Once a turn, this crank drives a slide up and down by a link, to fetch one shuttlecock. Datum: the gearmotor's face, on its shaft axis.

- Shaft: 6 mm, 5.5 over its flat, ending 21 mm from the face.
- Slide stroke: 44 mm.
- The link turns on a shoulder screw with an M4 thread 7 mm long, whose shoulder seats 24 mm from the motor's face.
- A slotted optical switch stands beside the shaft. Its slot is centred at radius 22 and runs from 6 to 14 mm from the face. It must be broken once a turn, when the link's pin is diametrically opposite.
- Nothing else may come nearer to the face than 14.1 mm.
- With the pin at its lowest, the slide comes down to 29.6 mm above the shaft axis.
- Torque 0.5 N m, 1.8 at stall; 50 rpm.
- 2,000 a year.

A straight bar is enough: shaft hole in the middle, link pin at one end, switch flag at the other. I saw it from 15.9 by 9.5 mm flat bar in 6061-T6 and drill, ream and tap it in one jig, with no milling.

The pin's M4 thread is 22 mm from the shaft, half the stroke. The front face lies at 24 mm for the shoulder, so the back is at 14.5, just clear of the switch. The shaft fills 6.5 mm of the hole, and an M4 set screw from the side bears on its flat.

The flag is a 3 mm dowel, pressed in at radius 22 on the far side, so it breaks the slot exactly opposite the pin. That end stops at 27 mm; its corners sweep 28.1 mm, inside the slide's 29.6.

At stall the pin sees 82 N with the link square to the bar. Over the section through the shaft hole and the set screw that is under 10 MPa. A slide that jams near the end of its stroke loads the bar harder: 10 degrees before the lowest point, with 0.2 mm to go, the 66 mm link bears 700 N, nearly along the bar and 8 mm in front of its middle. That makes about 55 MPa, under a quarter of the alloy's yield of 240, so the bar's size still comes from the screws, not from strength.

The motor's shaft is the weak spot. Those 700 N pull 27 mm from the motor's face, and where the 6 mm shaft leaves the motor's boss, 6 mm from the face, they make about 700 MPa, more than a plain steel shaft stands. A hard jam there would bend it, whatever the bar's size. So before the link is pinned on, the slide must be pushed down by hand, and run freely to a millimetre past its lowest point.

The model, in CadQuery:

```python
"""Feed crank. The origin is on the shaft axis at the bar's back, 14.5 mm in front of the motor's face; z points away from the motor, and the link's pin is on +x."""

import cadquery as cq

THROW = 22
FEED_FLAG_R = 22
GEARMOTOR_SHAFT = (6, 21, 5.5)
BAR_W = 15.875
BAR_T = 9.525
PIN_D = 3

FEED_CRANK_SPAN = -FEED_FLAG_R - 5, THROW + 7

x0, x1 = FEED_CRANK_SPAN
crank = (
    cq.Workplane("XY")
    .box(x1 - x0, BAR_W, BAR_T, centered=(False, True, False))
    .translate((x0, 0, 0))
)

# Threads stand at their major diameter.
crank = (
    crank.faces(">Z").workplane(origin=(0, 0, 0))
    .hole(GEARMOTOR_SHAFT[0] + 0.02)
    .faces(">Z").workplane(origin=(-FEED_FLAG_R, 0, 0))
    .hole(PIN_D - 0.02)
    .faces(">Z").workplane(origin=(THROW, 0, 0))
    .hole(4)
)

# The set screw's hole runs from the bar's side into the shaft's bore.
set_screw = (
    cq.Workplane("XZ", origin=(0, BAR_W / 2, BAR_T / 2 - 1))
    .circle(4 / 2)
    .extrude(BAR_W / 2)
)

result = crank.cut(set_screw)
```
